Design the bearing carrier for a mower's drive wheel. All distances run outward from the gearbox face, in mm.

A motor plate 2.5 thick and 58 square lies on that face; your part bolts over it through four M5 on a 44 square. Gearbox screw heads, on a 32 circle, rise to 5.6. Inside run a 12 mm axle with a 22 mm coupling up to 13.5, two 6001 bearings (28 outside) at 15 to 23 and 30 to 38, and a lip seal (30 outside) at 40 to 47. The joint to the plate takes an O-ring, 48 bore and 1.5 cord.

The wheel loads the axle with 220 N at 60, so the outer bearing sees 600 N and the inner 380 N the opposite way. The turning wheel hub begins at 52. Rain, mud and washing. 20,000 a year.

Two bearings only 15 mm apart need seats that stay in line under 600 N, which plastic would not hold over years. I die-cast the body in zinc and bore only the seats.

The flange is 58 mm square and 4 thick, with the O-ring groove cast in its face. A barrel about 35 mm across rises to 47. At its root the wheel's load gives 220 × 47.5 mm over the ring section, about 4 MPa. Four ribs brace barrel to flange.

Both bearing seats are 27.98 mm, a light press fit. Between them a ledge of 25.6 mm bore, 7 mm long, stops both outer rings, so one bearing enters from each end. The seal's seat is 30 mm, bored to H8 (30.00 to 30.03 mm), and wide enough for the outer bearing to pass first. A 30 mm lip seal is already made 0.1 to 0.3 mm oversize to grip such a bore; a seat of 29.9 mm would squeeze it by 0.1 mm more, which can shave or distort it. The casting is cored with draft from both sides, so boring takes off little. Near the flange the inside opens to about 42 mm, over the gearbox screws.

The part in build123d (millimetres):

```python
"""Axle housing. Two 6001 bearings and a shaft seal sit in its bored seats.."""

import math
from build123d import *

DRAFT = 1
RIB_DRAFT = 0.6
SIDES = (-1, 1)  # left, right
PLATE_T, FLANGE_W, FLANGE_BOLTS = 2.5, 58, 44
BEARINGS_AT = (15, 30)
BEARING_D = 28
BEARING_W = 8
SEAL_AT = 40
SEAL_D = 30
HOUSING_END = 47
O_RING_D = 48
O_RING_DEEP = 1.15


def tan(degrees):
    return math.tan(math.radians(degrees))


def post(x, y, root, tip, d, draft=DRAFT):
    """A round boss or core pin from height root to tip, d across at its tip."""
    way = math.copysign(1, tip - root)
    return Solid.make_cone(d / 2 + abs(tip - root) * tan(draft), d / 2, abs(tip - root), Plane((x, y, root), z_dir=(0, 0, way)))


def rib(a, b, root, tip, t=2, draft=RIB_DRAFT):
    """A straight rib from a to b, t thick at its tip."""
    a, b, grow = Vector(*a), Vector(*b), 2 * abs(tip - root) * tan(draft)
    with BuildPart() as part:
        for z, more in ((root, grow), (tip, 0)):
            with BuildSketch(Plane((a + b) / 2 + Vector(0, 0, z), x_dir=b - a, z_dir=(0, 0, 1))):
                Rectangle((b - a).length + more, t + more)
        loft(ruled=True)
    return part.part


def turned(*profile):
    """A body of revolution about z, from its (radius, z) corners."""
    with BuildPart() as part:
        with BuildSketch(Plane.XZ):
            with BuildLine():
                Polyline(profile, close=True)
            make_face()
        revolve(axis=Axis.Z)
    return part.part


FLANGE_HOLES = [(x * FLANGE_BOLTS / 2, y * FLANGE_BOLTS / 2) for x in SIDES for y in SIDES]


def o_ring_groove():
    return ring(O_RING_D - 0.2, O_RING_D + 3.8, O_RING_DEEP)


SEAT_R, SEAL_SEAT_R, LEDGE_R, HOUSING_FLANGE = BEARING_D / 2 - 0.01, SEAL_D / 2, BEARING_D / 2 - 1.2, PLATE_T + 4  # the seal's seat is bored to H8, 30.00 to 30.03 across
INNER_BORE = ((SEAT_R + 0.6, HOUSING_FLANGE + 3.5), (SEAT_R + 0.3, BEARINGS_AT[0] - 1), (SEAT_R, BEARINGS_AT[0]), (SEAT_R, BEARINGS_AT[0] + BEARING_W), (LEDGE_R, BEARINGS_AT[0] + BEARING_W), (LEDGE_R, BEARINGS_AT[1]))
OUTER_BORE = ((SEAT_R, BEARINGS_AT[1]), (SEAT_R, BEARINGS_AT[1] + BEARING_W), (SEAT_R + 0.3, SEAL_AT), (SEAL_SEAT_R, SEAL_AT), (SEAL_SEAT_R, HOUSING_END - 0.8), (SEAL_SEAT_R + 0.4, HOUSING_END))


def ring(inner_d, outer_d, high, z=0):
    return turned((inner_d / 2, z), (outer_d / 2, z), (outer_d / 2, z + high), (inner_d / 2, z + high))


bore = INNER_BORE + OUTER_BORE

r, flange = SEAT_R, HOUSING_FLANGE
with BuildPart() as housing:
    with BuildSketch(Plane.XY.offset(PLATE_T)):
        RectangleRounded(FLANGE_W, FLANGE_W, 6)
    extrude(amount=flange - PLATE_T, taper=2)
    add(turned((0, flange - 1), (24.3, flange - 1), (24, flange + 3), (r + 3.6, flange + 6), (r + 3.1, HOUSING_END), (0, HOUSING_END)))
    for way in ((1, 0), (0, 1)):
        add(rib(Vector(way) * -27, Vector(way) * 27, flange - 1, 32, 2, DRAFT) & turned((0, 0), (33, 0), (r + 1, 34), (0, 34)))
    add(turned((0, 0), (21.4, 0), (21, flange + 0.5), *bore, (0, HOUSING_END)), mode=Mode.SUBTRACT)
    add(Pos(0, 0, PLATE_T) * o_ring_groove(), mode=Mode.SUBTRACT)
    add([post(x, y, flange + 1, PLATE_T - 0.1, 5.5, 3) for x, y in FLANGE_HOLES], mode=Mode.SUBTRACT)

result = housing.part
```
